A toy bug's motor also winds a spring through a cam. This wheel is the first step of that branch, 100,000 a year. It is fixed on a 1 mm steel cross axle, with a knurl in the middle that stands 0.05 mm proud; x runs along the axle from the worm's centre plane.

- A single-start, right-handed worm of module 0.5 and 1.6 mm pitch radius crosses at right angles, 5.85 mm below. Reduction: 17.
- The next gear has 34 teeth of module 0.3, shifted by -0.3 module, and spans x = -2.5 to -1.1. Its axis is parallel, 6.6 mm away.
- On that second axis a cam of up to 5.4 mm radius turns from x = 0.85 outward.
- The axle's bearings begin at x = -3.3 and 3.3.
- Both mating pieces on the drive path are acetal.
- Torque is up to 6.7 N mm at motor stall.

The worm's teeth have to pass through a narrow lane: the next gear ends at x = -1.1 and the cam starts at 0.85. A ring 1 mm wide, centred on the worm, leaves 0.6 mm on one side and 0.35 on the other. It has 17 teeth, twisted to the worm's lead angle.

Centres of 6.6 mm at module 0.3 make 44 teeth in all, so the pinion gets 10. So few teeth would be undercut at the root. A shift of +0.3 thickens them and matches the mate's -0.3.

The pinion runs from the ring to x = -3.2, 0.1 mm short of the bearing. That covers the mate fully and makes the bore 3.7 mm long. Less its lead-in of 0.15 mm, the axle's knurl has up to 3.55 mm to grip.

Both sets of teeth are one nylon moulding, to run against acetal. The gate's stub hides in a well on the flat side, which faces the cam.

The part in CadQuery (millimetres):

```python
"""Flip wheel, pressed on its axle. Its ring is narrow enough to pass between the cam and the next gear. z here is the brief's x."""

from math import acos, cos, degrees, pi, radians, sin, tan
import cadquery as cq

GAP = 0.1  # running gap between faces
PRESSURE_ANGLE = 20
BACKLASH = 0.08
WORM_MODULE, WHEEL_TEETH, WHEEL_TIP = 0.5, 17, 4.6  # the wheels' tips are cut short
WORM_R = 1.6
WORM_LEAD = pi * WORM_MODULE
WHEEL_R = WORM_MODULE * WHEEL_TEETH / 2
FLIP_MODULE = 0.3
FLIP_PINION_TEETH = 10
PINION_SHIFT = 0.3
FLIP_FACE = 1
CROSS_D = 1
CHEEK_X = 3.3
GATES = {"Flip wheel": ((1.8, 0), 0.6)}
WELL_DEPTH, WELL_MARGIN = 0.3, 0.3


def polar(r, angle):
    return r * cos(radians(angle)), r * sin(radians(angle))


def bore(d, z, lead=0.15):
    """A hole between two z, with a lead-in at the first."""
    way = 1 if z[1] > z[0] else -1
    return (
        cq.Workplane("XZ")
        .polyline([(0, z[0]), (d / 2 + lead, z[0]), (d / 2, z[0] + way * lead), (d / 2, z[1]), (0, z[1])])
        .close()
        .revolve(360, (0, 0, 0), (0, 1, 0))
    )


def gate_well(name, face):
    """The well round a piece's gate, in a face that looks up."""
    (x, y), d = GATES[name]
    return (
        cq.Workplane("XY", origin=(x, y, face - WELL_DEPTH))
        .circle(d / 2 + WELL_MARGIN)
        .extrude(WELL_DEPTH + GAP, taper=-15)
    )


def toothed(module, teeth, z, shift=0, tip=None, twist=0):
    """An involute gear between two z, with a tooth on +x halfway between them. twist: degrees for each mm of a right-handed helix."""
    pitch, pressure = module * teeth / 2, radians(PRESSURE_ANGLE)
    base, root, tip = pitch * cos(pressure), pitch - module * (1.25 - shift), tip or pitch + module * (1 + shift - 0.1 * (shift > 0))
    thickness = module * (pi / 2 + 2 * shift * tan(pressure)) - BACKLASH / 2

    def half(r):
        roll = acos(min(1, base / r))
        return degrees(thickness / (2 * pitch) + tan(pressure) - pressure - tan(roll) + roll)

    width = z[1] - z[0]
    middle = (base + tip) / 2
    first = -twist * width / 2
    outline = cq.Workplane("XY", origin=(0, 0, z[0])).moveTo(*polar(root, first - half(root)))
    for k in range(teeth):
        angle = first + 360 * k / teeth
        outline = (
            outline.lineTo(*polar(base, angle - half(base)))
            .threePointArc(polar(middle, angle - half(middle)), polar(tip, angle - half(tip)))
            .lineTo(*polar(tip, angle + half(tip)))
            .threePointArc(polar(middle, angle + half(middle)), polar(base, angle + half(base)))
            .lineTo(*polar(root, angle + half(root)))
        )
        if k < teeth - 1:
            outline = outline.lineTo(*polar(root, angle + 360 / teeth - half(root)))
    outline = outline.close()
    if twist:
        return outline.twistExtrude(width, twist * width, clean=False)
    return outline.extrude(width, clean=False)


def helical_wheel(face):
    """Teeth for the worm, set to its lead angle."""
    return toothed(WORM_MODULE, WHEEL_TEETH, (-face / 2, face / 2), tip=WHEEL_TIP, twist=degrees(WORM_LEAD / (2 * pi * WORM_R) / WHEEL_R))


end = GAP - CHEEK_X
result = (
    helical_wheel(FLIP_FACE)
    .union(toothed(FLIP_MODULE, FLIP_PINION_TEETH, (end, -FLIP_FACE / 2), PINION_SHIFT), clean=False)
    .cut(bore(CROSS_D, (FLIP_FACE / 2, end)), clean=False)
    .cut(gate_well("Flip wheel", FLIP_FACE / 2), clean=False)
)
```
